Motor leads run along the underside of a drone's arm in an open channel. Design the piece that closes it and hides the motor's screws. One design must fit all four arms; 400,000 are needed a year.

Measured from the motor's axis, with z = 0 at the ends of the arm's screw bosses and z up into the arm:

- The channel is 8 mm wide inside and runs toward a hinge 76.5 or 79 mm away. At least the last 8 mm before the hinge axis must stay open for the leads.
- Round the motor it widens to a 17 mm bore.
- On two arms a leg fills that bore from 1.8 mm beyond the axis outward.
- Bosses for 1.4 mm tapping screws: 17 and 48 mm from the axis, on the middle line.
- Motor screw heads, 3.2 mm across, 4.8 mm either side of the axis; they end at z 0.8.
- Near the hinge, the body lies at z −1.5.

It carries no load but the leads' own spring.

With hardly any load, this can be a flat plate, moulded in ABS. It is 1 mm thick, which leaves 0.5 mm over the body when the arm folds.

The plan is a 7.6 mm strip that ends in a 16.6 mm disc, so there is 0.2 mm on each side in the channel and in the bore. The disc is cut off 1.7 mm beyond the motor's axis. That clears the leg by 0.1 mm and still covers the screw heads, which reach 1.6 mm. The same cut serves the arms without a leg, so one mould makes all four covers.

The strip is 68 mm long. It stops 8.5 mm short of the nearer hinge axis and 11 mm short of the farther one, where the leads turn into the hub. Two plain 1.6 mm holes pass the screws.

The model, in FreeCAD:

```python
"""Arm cover. It closes the wire channel and hides the motor's screws.
From the motor's axis, with the hinge toward -x; z = 0 is the cover's outer face, 1 mm below the ends of the arm's bosses."""

import FreeCAD as App
import Part
from FreeCAD import Vector

PLAY = 0.2  # on each side, between the cover and the arm's walls

SMALL_SCREW_CLEAR = 1.6
ARM_W = 10
ARM_WALL = 1
CUP_D = 19
COVER_SCREWS, COVER_L, COVER_END = (17, 48), 68, 1.7  # from the motor's axis


def pin(at, z0, z1, d):
    """A plain cylinder or hole."""
    return Part.makeCylinder(d / 2, abs(z1 - z0), Vector(*at, min(z0, z1)))


width = ARM_W - 2 * ARM_WALL - 2 * PLAY
cover = Part.makeCylinder(CUP_D / 2 - ARM_WALL - PLAY, ARM_WALL)
cover = cover.fuse(Part.makeBox(COVER_L, width, ARM_WALL, Vector(-COVER_L, -width / 2, 0)))
cover = cover.cut(Part.makeBox(CUP_D, CUP_D, ARM_WALL, Vector(COVER_END, -CUP_D / 2, 0)))
for x in COVER_SCREWS:
    cover = cover.cut(pin((-x, 0), 0, ARM_WALL, SMALL_SCREW_CLEAR))

result = cover.removeSplitter()
Part.show(result)
```
